Design the beam that a 7 kg screwdriving head runs along. Datum: middle of the front face; x right, y back, z up.

- Uprights at x ±335: M6 screws at (y, z) (6, ±40), (24, ±40), left also (6, 0); 6 mm dowels at (15, ±40) left, (15, 40) right.
- Two 15 mm guide rails in front at z ±38, 640 long, M4 at 60 pitch.
- Motor behind, at x 303, z 2: 57 square, 96 long, pilot 38.1, M4 on a 47.14 square, flange at y 7.
- Belt idler: M4 at x −286, z −3 and 7; 8 mm post at x −271, z 2.
- Home switch: M3 at x −282 ±9.5, z −15; its lead passes to the rear at x −306.
- Sheet covers above and below, inner faces at z ±57: M4 at x ±305, ±150, y 39.

Cables run inside. The bit pushes the head up with 70 N, 153 mm ahead of the front face. 200 a year.

Rails in front, with motor and cables behind, call for a C open to the rear. I extrude it in 6063-T6, because the section is constant and 200 beams use 134 m a year.

Web and flanges are 12 mm thick. The rails lie where they meet, so the flanges back them up, and four screws at each end run into the same metal. The flanges leave 68 mm between them for the 57 mm motor. Small ribs reach z ±57 and take the covers' screws.

Both rail seats and the ends are milled in one set-up, with a 2.5 mm high shoulder to lay the lower rail against. The web is thinned to 7 mm at the motor.

Twist is the weak side of an open section. Half of 70 N x 153 mm over 335 mm, with J = 97,000 mm⁴, turns the middle 0.0007 rad. The bolted ends should reduce that. One more M4 hole takes the earth wire.

The model, in CadQuery:

```python
"""Backbone."""

import math

import cadquery as cq


def both(size):
    return (-size, size)


def grid(us, vs):
    return [(u, v) for u in us for v in vs]


def row(first, pitch, count):
    return [first + k * pitch for k in range(count)]


PITCH = {2.5: 0.45, 3: 0.5, 4: 0.7, 5: 0.8, 6: 1, 8: 1.25, 10: 1}  # M10 is fine
FRAME_DOWEL = 6
BASE_HALF = 335
SEAT_WALL = 7
RAIL_PITCH = 60
MOTOR_PILOT = 38.1
MOTOR_SCREW = 23.57
SWITCH_X = 17
SWITCH_SCREW = 9.5
SWITCH_PAST = 32
IDLER_SCREW = (5, 17)
JACK = 8
JACK_Y = 32
RAIL_SHOULDER = (3.5, 2.5)  # width and height of the edge that a rail is laid against
BEAM_DOWELS = [(15, -40), (15, 40)]
RIGHT_DOWEL = BEAM_DOWELS[1]  # the only one in the beam's right end
BEAM_HALF = 59
HOOD = 2
BEAM_BOLTS = [(6, -40), (6, 40), (24, -40), (24, 40)]
MIDDLE_BOLT = (6, 0)
WEB, WEB_HALF, RIB_Y, BEAM_EARTH = 12, 46, (34, 44), (-270, 22)
HOOD_SCREW_X = (-305, -150, 150, 305)
X_TRAVEL = 500
X_PULLEY = 303
X_RAIL_Z = 38
X_BELT_Z = 2
X_RAIL_LENGTH = 640
LEAD_HOLE = 7
LEAD_PAST = 24
HGR15 = (15, 15)
X_SHOULDER = HGR15[0] / 2 - X_RAIL_Z  # the lower rail is the master; the upper one is set from the carriage


def holes(body, face, points, d, depth):
    """Drills from a workplane; a negative depth runs against its normal."""
    return body.cut(face.pushPoints(points).circle(d / 2).extrude(depth))


def blind_tapped(body, face, points, size, depth):
    """A thread of this depth, its core drilled three pitches deeper."""
    body = holes(body, face, points, size, depth)
    core_depth = depth + math.copysign(3 * PITCH[size], depth)
    return holes(body, face, points, round(size - PITCH[size], 2), core_depth)


def rail_holes(length, pitch):
    count = int((length - 10) // pitch) + 1
    return row(-(count - 1) * pitch / 2, pitch, count)


def backbone_section():
    (near, far), flange, rib = RIB_Y, WEB_HALF - WEB, BEAM_HALF - HOOD
    upper = [(0, WEB_HALF), (near, WEB_HALF), (near, rib), (far, rib), (far, flange), (WEB, flange)]
    return upper + [(y, -z) for y, z in reversed(upper)]


def drive_holes(body, face):
    """Motor seat, idler seat and home switch of the belt drive."""
    switch = -X_TRAVEL / 2 - SWITCH_PAST
    switch_z = X_BELT_Z - SWITCH_X
    motor_screws = [(X_PULLEY + a, X_BELT_Z + b) for a, b in grid(both(MOTOR_SCREW), both(MOTOR_SCREW))]
    idler_screws = [(IDLER_SCREW[1] - X_PULLEY, X_BELT_Z + z) for z in both(IDLER_SCREW[0])]
    body = holes(body, face, [(X_PULLEY, X_BELT_Z)], MOTOR_PILOT + 0.1, -WEB)
    body = holes(body, face, motor_screws + idler_screws, 4, -WEB)
    body = holes(body, face, [(JACK_Y - X_PULLEY, X_BELT_Z)], JACK, -WEB)
    body = holes(body, face, [(switch + x, switch_z) for x in both(SWITCH_SCREW)], 3, -WEB)
    return holes(body, face, [(switch - LEAD_PAST, switch_z)], LEAD_HOLE, -WEB)  # the switch's lead


def make_backbone():
    front = cq.Workplane("XZ")
    right = cq.Workplane("YZ", origin=(BASE_HALF, 0, 0))
    left = cq.Workplane("YZ", origin=(-BASE_HALF, 0, 0))
    top = cq.Workplane("XY", origin=(0, 0, BEAM_HALF - HOOD))
    bottom = cq.Workplane("XY", origin=(0, 0, HOOD - BEAM_HALF))

    backbone = (
        cq.Workplane("YZ")
        .polyline(backbone_section())
        .close()
        .extrude(BASE_HALF, both=True)
    )
    backbone = backbone.edges("|X").edges("not(<Y or >Z or <Z)").fillet(2)
    backbone = backbone.edges("|X").edges("<Y or >Z or <Z").fillet(0.5)

    shoulder = (
        cq.Workplane("XY")
        .box(2 * BASE_HALF, RAIL_SHOULDER[1], RAIL_SHOULDER[0], centered=False)
        .translate((-BASE_HALF, -RAIL_SHOULDER[1], X_SHOULDER))
    )
    backbone = backbone.union(shoulder)

    motor_seat = (
        cq.Workplane("XY")
        .box(BASE_HALF + 10 - (X_PULLEY - 29.5), WEB - SEAT_WALL, 2 * 29.5, centered=False)
        .edges("|Y")
        .fillet(7)
        .translate((X_PULLEY - 29.5, SEAT_WALL, X_BELT_Z - 29.5))
    )
    backbone = backbone.cut(motor_seat)

    rail_screws = grid(rail_holes(X_RAIL_LENGTH, RAIL_PITCH), both(X_RAIL_Z))
    backbone = blind_tapped(backbone, front, rail_screws, 4, -8)
    backbone = drive_holes(backbone, front)
    backbone = holes(backbone, front, [BEAM_EARTH], 4, -WEB)
    backbone = holes(backbone, right, [RIGHT_DOWEL], FRAME_DOWEL, -9)
    backbone = holes(backbone, left, BEAM_DOWELS, FRAME_DOWEL, 9)
    backbone = blind_tapped(backbone, right, BEAM_BOLTS, 6, -15)
    backbone = blind_tapped(backbone, left, BEAM_BOLTS + [MIDDLE_BOLT], 6, 15)

    hood_screws = grid(HOOD_SCREW_X, [sum(RIB_Y) / 2])
    backbone = blind_tapped(backbone, top, hood_screws, 4, -8)
    backbone = blind_tapped(backbone, bottom, hood_screws, 4, 8)
    return backbone


result = make_backbone()
```
